- A piece of container side wall that closes the space below a window.
- Stands on the bottom side rail, whose top face is 60 mm wide. Datum: a line 13 mm out from that rail's inner edge, on which the neighbouring wall sheets' edges lie.
- Width between those sheets: 1,140 mm. Height from rail to window frame: 1,020 mm.
- The window frame covers from 25 mm inside the line to 45 mm outside it, and weighs 30 kg.
- Nothing may stand more than 45 mm outside the line, or more than 10 mm inside it.
- Load: a push of 1 kN at half height, from people or shifting cargo.
- Weather and salt spray outside; rain must not get in at any edge.
- 30 a year.

The push decides the shape. On a strip 285 mm wide and 1,020 high, 1 kN at mid-height bends with 255 N m. Flat 2 mm sheet would see over 1,300 MPa. With a trapezoidal rib 36 mm deep in that strip, the section modulus rises from 190 to about 6,800 mm3 and the stress falls to about 40 MPa. So I take 2 mm S235 with four upright ribs across the width.

The ribs stand outward: 37 mm with the sheet's half thickness, inside the 45 allowed and hidden under the window frame's depth. Both side edges end in a flat about 33 mm wide on the datum line, so they butt against the next sheets and can be welded tight from top to bottom. Upright ribs also let water run off and carry the window's weight straight down to the rail. The blank is laser-cut, the ribs are rolled with a 16 mm inside radius, and the panel is painted with the container.

The part in FreeCAD (millimetres):

```python
"""Sill panel, drawn lying down: x runs along the rail from one side edge, y is up from the rail's top face, z is outward from the datum line."""

import FreeCAD as App
import Part
from FreeCAD import Vector

Y = Vector(0, 1, 0)
SHELL_L = 6058
CASTING = (162, 178, 118)  # ISO 1161
SIDE_L = SHELL_L - 2 * CASTING[1]
WALL_H = 2320
PANELS = 5
PANEL_T = 2
PANEL_R = 16
WALL_PANEL = (SIDE_L / PANELS, WALL_H, 4, 36)
WINDOW_SILL = 1020


def rib_line(width, ribs, deep):
    """The corners of a trapezoidal sheet's middle line."""
    corners = [((k + f) * width / ribs, h) for k in range(ribs) for f, h in ((0.13, 0), (0.37, deep), (0.63, deep), (0.87, 0))]
    return [(0, 0), *corners, (width, 0)]


def sheet_side(line, radius, offset):
    """The edges of one side of the sheet, offset from its rounded middle line."""
    points = [Vector(x, 0, z) for x, z in line]
    normals = []
    for a, b in zip(points, points[1:]):
        d = (b - a).normalize()
        normals.append(Vector(-d.z, 0, d.x))

    edges = []
    last = points[0] + normals[0] * offset
    for p, q, n1, n2 in zip(points[1:], points[2:], normals, normals[1:]):
        r = radius if (q - p).dot(n1) > 0 else -radius
        centre = p + (n1 + n2) * (r / (1 + n1.dot(n2)))
        middle = (n1 + n2).normalize()
        start, mid, end = [centre - n * (r - offset) for n in (n1, middle, n2)]
        edges.append(Part.LineSegment(last, start).toShape())
        edges.append(Part.Arc(start, mid, end).toShape())
        last = end
    edges.append(Part.LineSegment(last, points[-1] + normals[-1] * offset).toShape())
    return edges


def ribbed_panel(width, length, ribs, deep):
    line = rib_line(width, ribs, deep)
    t = PANEL_T / 2
    inner = sheet_side(line, PANEL_R + t, -t)
    outer = sheet_side(line, PANEL_R + t, t)
    start = Part.LineSegment(Vector(0, 0, t), Vector(0, 0, -t)).toShape()
    end = Part.LineSegment(Vector(width, 0, -t), Vector(width, 0, t)).toShape()
    profile = Part.Wire([start, *inner, end, *reversed(outer)])
    return Part.Face(profile).extrude(Y * length)


result = ribbed_panel(WALL_PANEL[0], WINDOW_SILL, *WALL_PANEL[2:])
Part.show(result)
```
